- Closes the end of a pivot shaft and keeps the parts on it from coming off.
- Shaft: 40 mm in diameter, with an M12 thread 28 mm deep in its end.
- In six places the parts on the shaft stand 1 mm beyond its end, and must be clamped with 20 kN.
- In two places the shaft stands 1.5 mm beyond a bearing's ring, which must keep that play.
- The faces to be held begin at 40 mm diameter. At the bearings, anything beyond 52 mm turns and must not be touched.
- One design for all places.
- Indoors, oil-free. Eight a year.

One plain disc does both jobs. At 50 mm diameter it overlaps the 40 mm shaft by 5 mm all round and stays 1 mm inside the turning parts. Where the stack stands proud, the disc bears on the stack and clamps it. Where the shaft stands proud, the same disc tightens on the shaft and leaves the bearing its 1.5 mm.

The clamped case sets the thickness, since the middle is unsupported. With 20 kN between the screw's head and the rim, 8 mm of C45 sees a mean of (20,000 / π) × (22.5 − 7.9) / 389 = about 240 MPa. The edge of the hole sees more and may yield slightly, so the screw must be torqued and not simply pulled tight.

The disc is turned from bar with a 13.5 mm hole for the M12 screw. All edges have 0.5 mm chamfers, and both faces are alike, so it cannot go on the wrong way.

CAD program (build123d, mm):

```python
"""End disc."""

from build123d import *

CLEAR = {3: 3.4, 4: 4.5, 5: 5.5, 6: 6.6, 8: 9, 10: 11, 12: 13.5}
DISC_D = 50
DISC_T = 8


def turned(outside, inside=()):
    """Half section from (diameter, z) points, both lists rising in z."""
    inside = inside or [(0, outside[0][1]), (0, outside[-1][1])]
    with BuildSketch(Plane.XZ) as section:
        with BuildLine():
            Polyline(*[(d / 2, z) for d, z in (*outside, *inside[::-1])], close=True)
        make_face()
    return section.sketch


def ring_shape(d, bore, length):
    return [(d - 1, 0), (d, 0.5), (d, length - 0.5), (d - 1, length)], [(bore + 1, 0), (bore, 0.5), (bore, length - 0.5), (bore + 1, length)]


END_DISC = ring_shape(DISC_D, CLEAR[12], DISC_T)
shape = END_DISC

with BuildPart() as piece:
    revolve(turned(*shape), Axis.Z)

result = piece.part
```
